A welding robot's lower arm carries its cables in a curved channel on its flat outer face. The channel needs a lid that also carries a cable pipe.

All places are radius and angle from the centre of the channel's bow:
- Channel: radius 760 to 820 mm, 39 mm deep; to be closed from -13.5° to 16°.
- M5 threads in the arm at radii 753 and 827, at -9.1°, 1.2° and 11.1°.
- M3 threads in the arm at radii 755.5 and 824.5, at -11.5° and 14.2°.
- Two pipe clips on the outside, each held by two M4 screws at radii 772 and 808, at -13.3° and 15.6°. No nut can be reached from behind.
- Load: pipe and welding lead, under 1 kg, on an arm that swings at 225°/s.
- Welding spatter outside.
- 400 a year.

The face is flat, so the lid can be a flat blank without a bend. I cut it by laser from 2 mm DC01 and powder coat it; steel stands up to spatter, and 400 a year don't pay for a press tool.

The blank is a curved band 94 mm wide, following the 790 mm middle line. It overlaps the channel by 17 mm on each side and leaves 10 mm from the M5 holes' centres to its edge. It runs from -14.2° to 16.5°, about 12 mm past the clip screws.

Two millimetres of sheet would give an M4 screw fewer than three turns of thread. The four clip holes are therefore 5.4 mm, for self-clinching nuts pressed in from behind. They lie over the channel, which leaves the nuts room. The arm's own screws pass through 5.5 and 3.4 mm holes.

The part in CadQuery (millimetres):

```python
"""Harness cover. The origin is on the arm's shoulder axis, and the centre of the bow lies at x = -734, y = 290; z = 0 is the outside, and the nuts are pressed in at z = 2."""

import math
import cadquery as cq


def polar(radius, angle, about=(0, 0)):
    return about[0] + radius * math.cos(math.radians(angle)), about[1] + radius * math.sin(math.radians(angle))


CLEAR = {2.5: 2.9, 3: 3.4, 4: 4.5, 5: 5.5, 6: 6.6, 8: 9, 10: 11, 12: 13.5, 16: 18}
SHEET = 2
CLINCH = {3: (4.2, 6.3, 1.6), 4: (5.4, 7.9, 2.6)}  # self-clinching nuts: hole, body, height
ARM_BOW, ARM_BOW_AT, ARM_BOW_R = 56, 290, 790  # the arc along the arm's middle
ARM_CENTRE = (ARM_BOW - ARM_BOW_R, ARM_BOW_AT)
COVER_WIDTH, COVER_ENDS, COVER_SCREW_ROWS, COVER_SCREW_SPAN = 94, (96, 514), (165, 307, 442), 74
PIPE_CLIP_ROWS = (108, 502)
COVER_END_ROWS = (133, 484)


def arm_angle(z):
    return math.degrees(math.asin((z - ARM_BOW_AT) / ARM_BOW_R))


def on_arm(z, aside=0):
    """A point beside the arm's middle line."""
    return polar(ARM_BOW_R + aside, arm_angle(z), ARM_CENTRE)


def arm_band(width, low, high):
    half = width / 2
    return (
        cq.Workplane("XY")
        .moveTo(*on_arm(low, half))
        .threePointArc(on_arm(ARM_BOW_AT, half), on_arm(high, half))
        .lineTo(*on_arm(high, -half))
        .threePointArc(on_arm(ARM_BOW_AT, -half), on_arm(low, -half))
        .close()
    )


COVER_SCREWS = [on_arm(z, side * COVER_SCREW_SPAN / 2) for z in COVER_SCREW_ROWS for side in (-1, 1)]
COVER_END_SCREWS = [on_arm(z, side * 34.5) for z in COVER_END_ROWS for side in (-1, 1)]
PIPE_CLIP_SCREWS = [on_arm(z, side * 18) for z in PIPE_CLIP_ROWS for side in (-1, 1)]
thickness = SHEET

result = (
    arm_band(COVER_WIDTH, *COVER_ENDS)
    .pushPoints(COVER_SCREWS)
    .circle(CLEAR[5] / 2)
    .pushPoints(COVER_END_SCREWS)
    .circle(CLEAR[3] / 2)
    .pushPoints(PIPE_CLIP_SCREWS)
    .circle(CLINCH[4][0] / 2)
    .extrude(thickness)
)
```
